- End plate of a shear's blade beam; passes a drive link's pull into the beam.
- Datum: the axis of the link's 40 mm pin.
- The beam's main plate has its rear face 60 mm in front of the axis and its top 430 mm above.
- A level plate, 15.9 mm thick, lies 285 mm up and reaches 190 mm behind the axis. A folded sheet above it reaches 110 mm behind and 420 mm up. Both end against the cheek.
- A guide block on the outer side holds the pin's other end.
- The pin has a rear-facing flat, 18 mm from its axis, for an M10 screw at mid-thickness.
- At the bottom of the stroke a chute wall lies 55 mm below the axis. From 55 mm behind the axis it rises to 105 mm above.
- Pull: 26 kN downward.
- The beam is hoisted by M12 eye bolts; its centre of mass is 18 mm in front of the axis.
- 300 a year.

The pin hangs far below the beam, and a chute wall stands close behind it. The cheek is therefore a narrow leg that widens only above the wall.

The leg ends 45 mm behind and 45 mm below the pin, which leaves 10 mm to the chute. It spreads from 130 mm up, 25 mm over the wall's top. Higher up it stands out by at least 10 mm round the folded sheet and 14 mm above and below the level plate, as a land for their seams.

It is plasma cut from 25.4 mm S355. Beside the bore, less the M10 hole, about 1,120 mm² remain. If the cheek took the whole pull alone, that would be 26,000 / 1,120 = 23 MPa.

The 40 mm bore is made after welding, in line with the guide block's. Bored earlier, the two could be pulled out of line and the pin would jam.

An M10 thread in the rear edge holds the pin. An M12 thread, 24 mm deep, in the top edge lies over the centre of mass, so the beam hangs level.

The part in CadQuery (millimetres):

```python
"""Beam cheek."""

import cadquery as cq

THROW = 45
SHAFT_Y = 93
SHAFT_Z = 300
LINK_L = 355
WRIST_D = 40
WRIST_Z = SHAFT_Z + THROW + LINK_L
BEAM_FRONT = 1
BEAM_T = 31.75
BEAM_TOP = 1130
BEAM_BACK = BEAM_FRONT + BEAM_T
BRACE_Z = 985
BRACE_D = 250
BACK_D = 170
CHEEK_T, CHEEK_NECK = 25.4, 130  # end plates that reach down to the wrist pins
BEAM_EYE_Y = 75  # eye bolts over the beam's centre of mass
BLOCK_UNDER = 45
PITCH = {3: 0.5, 4: 0.7, 5: 0.8, 6: 1, 8: 1.25, 10: 1.5, 12: 1.75, 16: 2, 20: 2.5}


def blind_thread(body, d, depth, drilled, at):
    """A tapped hole that goes down from a place, and its core hole."""
    return body.copyWorkplane(cq.Workplane("XY", origin=at)).cboreHole(round(d - PITCH[d], 1), d, depth, drilled)


front, top, brace = BEAM_BACK - SHAFT_Y, BEAM_TOP - WRIST_Z, BRACE_Z - WRIST_Z
back, eye = front + BRACE_D, BLOCK_UNDER

part = (
    cq.Workplane("YZ")
    .polyline([(-eye, -eye), (eye, -eye), (eye, CHEEK_NECK), (back, brace - 15), (back, brace + 30),
               (front + BACK_D + 10, top), (front, top), (front, CHEEK_NECK)])
    .close()
    .moveTo(0, 0)
    .circle(WRIST_D / 2)
    .extrude(CHEEK_T / 2, both=True)
)
part = part.cut(cq.Workplane("XZ").circle(10 / 2).extrude(-eye))  # M10 for the wrist pin's set screw
part = blind_thread(part, 12, 24, 28, (0, BEAM_EYE_Y - SHAFT_Y, top))

result = part
```
